- Front half of a round robot's wall; moves 3 mm straight back when it hits something. Origin: body axis at floor level, y forward.
- Guides: two upright 6 mm sleeves at (±55, 130); free height around them z 17.65 to 20, in chassis pockets 15 mm wide that run forward from y 119.7.
- Chassis: wall of 154 mm radius up to z 64; on each side a shelf with its underside at z 20, free below from x ±143 outward and from y 0.5 to 70.
- Top shell: rim of 141 mm radius; skids up to z 72.6 at 145 to 148 mm radius; side walls end at y -2.5.
- Two levers press forward inside at x ±72, z 48, 1 N each.
- Three infrared sensors at z 57.5 look ahead and 51 degrees to each side, through a dark pane 1.5 mm thick, z 51.5 to 62.
- Outer limit: 180 mm radius.
- The robot, 23 N, may be lifted by one side of this part.
- 100,000 yearly.

A 2.5 mm ABS shell at about 162 mm radius wraps the front and stops at y 3, so 2.5 mm remain to the side walls after full travel. Its lip reaches in over the skids to 144.5 mm radius, 3.5 from the rim.

Two tongues, 14 mm wide and 1.7 to 2 thick, carry slots round the sleeves. The slots' ends are the stops, which gives exactly 3 mm.

Lifting decides the ends. A lug 20 mm long and about 1.9 thick runs under each shelf. With all 23 N at its tip, 12 mm from the wall, it sees 276 N mm over 12 mm³, or 23 MPa. ABS takes about 40.

The pane sits in a recess 1 mm deep, with an opening before each sensor; 1.5 mm of wall stays behind it.

It is injection moulded, parted at the lower edge. Tongues and lugs reach inward across the core's way out, so lifters release them, and a slide forms the recess.

CAD program (FreeCAD, mm):

```python
"""Bumper."""

import FreeCAD as App
import Part
from FreeCAD import Vector
from math import radians, sin, tan

WALL = 2.0
RIB_DRAFT = 0.6
PLAY = 0.15
EDGE_R = 0.8
BODY_R, SEAM_Z, WALL_FLARE = 159.9, 22.0, 0.6
SHOULDER_Z, SHOULDER_R = 73.6, 11.0
PANEL_R = 139.0
RIM_Z = 77.0
TOP_Z = 79.0
BUMPER_OUT, BUMPER_SUNK, BUMPER_Z, BUMPER_LIP_R, BUMPER_END_Y, BUMPER_TRAVEL = 1.8, 1.8, 17.8, 144.5, 3.0, 3.0
BUMPER_T, TONGUE_X, TONGUE_W, SLEEVE_Y, SLEEVE_D = 2.5, 55.0, 14.0, 130.0, 6.0
END_LUG_X = 147.0
END_LUG_Y = (5.0, 25.0)
PANE_Z = (51.5, 62.0)
PANE_SUNK = 1.0
PANE_ANGLE = 118.0
EYE_ANGLES = (180.0, 129.0, -129.0)
EYE_Z = 57.5
EYE_HALF = 10.2
EYE_H = 7.0
SIDES = (1, -1)  # right, left

ORIGIN = Vector(0, 0, 0)
X, Y, Z = Vector(1, 0, 0), Vector(0, 1, 0), Vector(0, 0, 1)


def slab(low, high, axis, r):
    """A box between two corner points, its edges along the axis rounded by r."""
    size = high - low
    box = Part.makeBox(size.x, size.y, size.z, low)
    return box.makeFillet(r, [e for e in box.Edges if abs(e.tangentAt(e.FirstParameter).dot(axis)) > 0.99])


def outline(*corners):
    """A polygon in (y, z); a third number rounds that corner, which must not be the last."""
    points = [Vector(0, c[0], c[1]) for c in corners]
    edges, last = [], points[-1]
    for i, corner in enumerate(corners):
        p = points[i]
        if len(corner) > 2:
            r = corner[2]
            u = (points[i - 1] - p).normalize()
            v = (points[i + 1] - p).normalize()
            half = u.getAngle(v) / 2
            start, end = p + u * (r / tan(half)), p + v * (r / tan(half))
            middle = p + (u + v).normalize() * (r / sin(half) - r)
            edges.append(Part.LineSegment(last, start).toShape())
            edges.append(Part.Arc(start, middle, end).toShape())
            last = end
        else:
            edges.append(Part.LineSegment(last, p).toShape())
            last = p
    return Part.Face(Part.Wire(edges))


def strip(x, y0, y1, width, z, height):
    """A band with round ends along y, extruded from the level z."""
    r = width / 2
    a, b = Vector(x - r, y0, z), Vector(x + r, y0, z)
    c, d = Vector(x + r, y1, z), Vector(x - r, y1, z)
    wire = Part.Wire([
        Part.Arc(a, Vector(x, y0 - r, z), b).toShape(),
        Part.LineSegment(b, c).toShape(),
        Part.Arc(c, Vector(x, y1 + r, z), d).toShape(),
        Part.LineSegment(d, a).toShape(),
    ])
    return Part.Face(wire).extrude(Vector(0, 0, height))


def turned(*corners):
    """A section in (r, z), revolved about z; its seam lies at the rear."""
    return outline(*corners).revolve(ORIGIN, Z, 360).rotated(ORIGIN, Z, 180)


def skin_r(z, out=0.0):
    return BODY_R + out + (SHOULDER_Z - z) * tan(radians(WALL_FLARE))


def drum(out, bottom, sunk):
    """The body's wall and shoulder as a solid, grown by out, with the shoulder lowered by sunk."""
    slope = (RIM_Z - SHOULDER_Z) / (BODY_R - PANEL_R)
    corner, inner = SHOULDER_Z - sunk + out * (1 - slope), PANEL_R - 10
    top = corner + slope * (BODY_R + out - inner)
    return turned((0, bottom), (skin_r(bottom, out), bottom), (skin_r(corner, out), corner, SHOULDER_R + out), (inner, top), (0, top))


def both_hands(solid):
    return [solid, solid.mirror(ORIGIN, X)]


def end_edges(part, end, beyond):
    """The edges of the end faces in that plane whose middle passes the test beyond."""
    to_end = end.inverse()

    def on_end(edge):
        points = [v.Point for v in edge.Vertexes] + [edge.CenterOfMass]
        return all(abs(to_end.multVec(p).y) < 0.01 for p in points)

    return [e for e in part.Edges if on_end(e) and e.CenterOfMass.z > SEAM_Z + 1 and beyond(e.CenterOfMass)]


TONGUE_Z = BUMPER_Z + WALL
# the end plane is the local xz plane, with the bumper on its +y side
BUMPER_END = App.Placement(Vector(0, BUMPER_END_Y, BUMPER_Z), App.Rotation(X, -RIB_DRAFT))


def tongue_top(root=BODY_R - 10):
    """All that lies under the upper face of a tongue or lug, which has draft from y = root toward the rear."""
    fall = lambda y: TONGUE_Z - (root - y) * tan(radians(RIB_DRAFT))
    side = outline((-20, 0), (BODY_R + 10, 0), (BODY_R + 10, fall(BODY_R + 10)), (-20, fall(-20)))
    return side.translated(Vector(-BODY_R - 10, 0, 0)).extrude(Vector(2 * (BODY_R + 10), 0, 0))


def pane(thickness, out=0.0):
    """The band of the infrared window, standing on the floor of its recess and grown by out; its ends are cut along y."""
    (low, high), floor = PANE_Z, lambda z: skin_r(z, BUMPER_OUT - PANE_SUNK)
    half = BODY_R * sin(radians(PANE_ANGLE / 2)) + out
    band = turned(*[(floor(z) + t, z) for z, t in ((low - out, 0), (low - out, thickness), (high + out, thickness), (high + out, 0))])
    return band.common(Part.makeBox(2 * half, 2 * BODY_R, TOP_Z, Vector(-half, 0, 0)))


def eye_opening(angle):
    """The opening before a sensor board, drawn straight to the front."""
    x = sorted(BODY_R * sin(radians(angle) + way * (EYE_HALF + 2) / BODY_R) for way in SIDES)
    opening = slab(Vector(x[0], 0, EYE_Z - EYE_H / 2), Vector(x[1], 2 * BODY_R, EYE_Z + EYE_H / 2 - 0.5), Y, 1)
    return opening.cut(drum(BUMPER_OUT - BUMPER_T - 0.2, BUMPER_Z, BUMPER_SUNK))


def skin(sunk):
    return drum(BUMPER_OUT - sunk, BUMPER_Z - sunk, BUMPER_SUNK)


bumper = skin(0).cut(Part.makeCylinder(BUMPER_LIP_R, TOP_Z + 2 - BUMPER_Z, Vector(0, 0, BUMPER_Z)))
bumper = bumper.makeFillet(EDGE_R, [max(bumper.Edges, key=lambda e: e.CenterOfMass.z)])
behind = Part.makeBox(400, 200, 120, Vector(-200, -200, -20)).transformed(BUMPER_END.toMatrix())
bumper = bumper.cut(behind)
bumper = bumper.makeFillet(EDGE_R / 2, end_edges(bumper, BUMPER_END, lambda p: abs(p.x) > BUMPER_LIP_R + 2))
bumper = bumper.cut(skin(BUMPER_T))

# two slotted tongues, whose slots' ends are the stops
height = TONGUE_Z + 1 - BUMPER_Z
wall = Part.makeCylinder(skin_r(BUMPER_Z, BUMPER_OUT - 1), height, Vector(0, 0, BUMPER_Z))
tongue_y = SLEEVE_Y + 13.5
tongue = slab(
    Vector(TONGUE_X - TONGUE_W / 2, tongue_y - 20, BUMPER_Z),
    Vector(TONGUE_X + TONGUE_W / 2, tongue_y + 20, TONGUE_Z + 1), Z, 5)
slot = strip(TONGUE_X, SLEEVE_Y + PLAY, SLEEVE_Y + BUMPER_TRAVEL - PLAY, SLEEVE_D + 2 * PLAY, BUMPER_Z, height)
tongue = tongue.common(wall).cut(slot).common(tongue_top())

# a lug at each end runs under a shelf of the chassis: it keeps the bumper level, and bears the robot lifted by its sides
lug = slab(Vector(END_LUG_X, END_LUG_Y[0], BUMPER_Z), Vector(BODY_R + 10, END_LUG_Y[1], TONGUE_Z + 1), Z, 3)
lug = lug.common(wall).common(tongue_top(END_LUG_Y[1]))
bumper = bumper.fuse(both_hands(tongue) + both_hands(lug)).removeSplitter()

# recess for the infrared window, with an opening before each sensor board
bumper = bumper.cut(pane(2 * PANE_SUNK, PLAY))
for angle in EYE_ANGLES:
    bumper = bumper.cut(eye_opening(angle))

result = bumper.removeSplitter()
Part.show(result)
```
